This removable side closes a robot station's cabinet, with x from the arm's axis and z from the floor: the side runs from x −240 to 760 and up to z 1,000, falling 17° beyond x 230, and its frame's opening starts 85 mm inside that outline and at z 240. The frame has M6 threads at (18, 930), (−172, 838), (−172, 313), (−85, 226), (600, 226), (690, 313) and (690, 690), while hooks behind the panel bear its weight and set its height. Open-fronted boxes are joined to its back, 146 x 262 mm inside at (15, 515), 146 x 166 at (15, 785) and 100 x 100 at (522, 595); a 180 mm fan behind (522, 419), whose blades begin 11 mm from the panel's back, draws air through it, out of fingers' reach, and 300 panels, each to be lifted off by one fitter, are needed a year.

A flat cover that one fitter can lift suggests thin sheet: DC01, 2 mm, cut by laser in one pass, edges broken. The bare sheet weighs about 9 kg.

The outline stays 50 mm inside the cabinet's and follows its slope. It laps the frame's opening by at least 35 mm and takes in all seven threads. The lower edge is at z 196, below the lowest screws.

Since the hooks set the height, the screw holes are upright slots, 22 x 8 mm. The screws then clamp the panel without lifting it off its hooks.

The three windows equal the boxes' inside sizes, so the boxes' rims butt against the back and stay hidden. For the fan there are 106 holes of 8 mm, one in the middle and rings of 7, 14, 21, 28 and 35. The blades turn 13 mm behind the panel's face, and behind round holes of 8 mm ISO 13857 asks for 5 mm to moving parts. With 12 mm, 47 holes would give the same open area and still stop a 12.5 mm test ball, but a slim finger could enter: they need 80 mm, 67 mm more than there is.

The model, in CadQuery:

```python
"""Front panel. x is as in the brief, y is the height above the floor (the brief's z), and z runs outward from the panel's back."""

from math import radians, tan
import cadquery as cq

MOUNT_Z = 1000
TALL_X = -240
LOW_X = 760
RIDGE_X = 230
SLOPE = 17
SHEET = 2
BORDER = 50
PANEL_BOTTOM, PANEL_CORNER, PANEL_SLOT = 196, 15, (22, 8)
PANEL_SCREWS = [(18, 930), (-172, 838), (-172, 313), (-85, 226), (600, 226), (690, 313), (690, 690)]
AIR_X = 15
AIR_W = 146
LOWER_RECESS, UPPER_RECESS = (515, 262), (785, 166)  # centre height, height
ISOLATOR_AT = (522, 595)
ISOLATOR_RECESS = 100
VENT_AT, VENT_HOLE, VENT_RINGS = (522, 419), 8, ((18, 7), (36, 14), (54, 21), (72, 28), (90, 35))  # wider holes would let a finger reach the fan's blades


def cabinet_corners(inset, bottom):
    """The side view's corners, from the foot of the low end over the roof to the foot of the tall end."""
    ridge, roof, low = RIDGE_X - inset * tan(radians(SLOPE / 2)), MOUNT_Z - inset, LOW_X - inset
    return [(low, bottom), (low, roof - (low - ridge) * tan(radians(SLOPE))), (ridge, roof), (TALL_X + inset, roof), (TALL_X + inset, bottom)]


def cabinet_plate(inset, bottom, radius, foot_radius):
    return (
        cq.Workplane("XY")
        .polyline(cabinet_corners(inset, bottom))
        .close()
        .extrude(SHEET)
        .edges("|Z and (not <Y)")
        .fillet(radius)
        .edges("|Z and <Y")
        .fillet(foot_radius)
    )


def recess(x, y, width, height):
    return cq.Workplane("XY").center(x, y).rect(width, height).extrude(SHEET).edges("|Z").fillet(2)


front = True

panel = cabinet_plate(BORDER, PANEL_BOTTOM, PANEL_CORNER, 3)
panel = panel.cut(cq.Workplane("XY").pushPoints(PANEL_SCREWS).slot2D(*PANEL_SLOT, 90).extrude(SHEET))

vent = cq.Workplane("XY", origin=(*VENT_AT, 0))
panel = panel.cut(vent.circle(VENT_HOLE / 2).extrude(SHEET))
for radius, count in VENT_RINGS:
    panel = panel.cut(vent.polarArray(radius, 0, 360, count).circle(VENT_HOLE / 2).extrude(SHEET))

if front:
    for z, height in (LOWER_RECESS, UPPER_RECESS):
        panel = panel.cut(recess(AIR_X, z, AIR_W, height))
    panel = panel.cut(recess(*ISOLATOR_AT, ISOLATOR_RECESS, ISOLATOR_RECESS))

result = panel
```
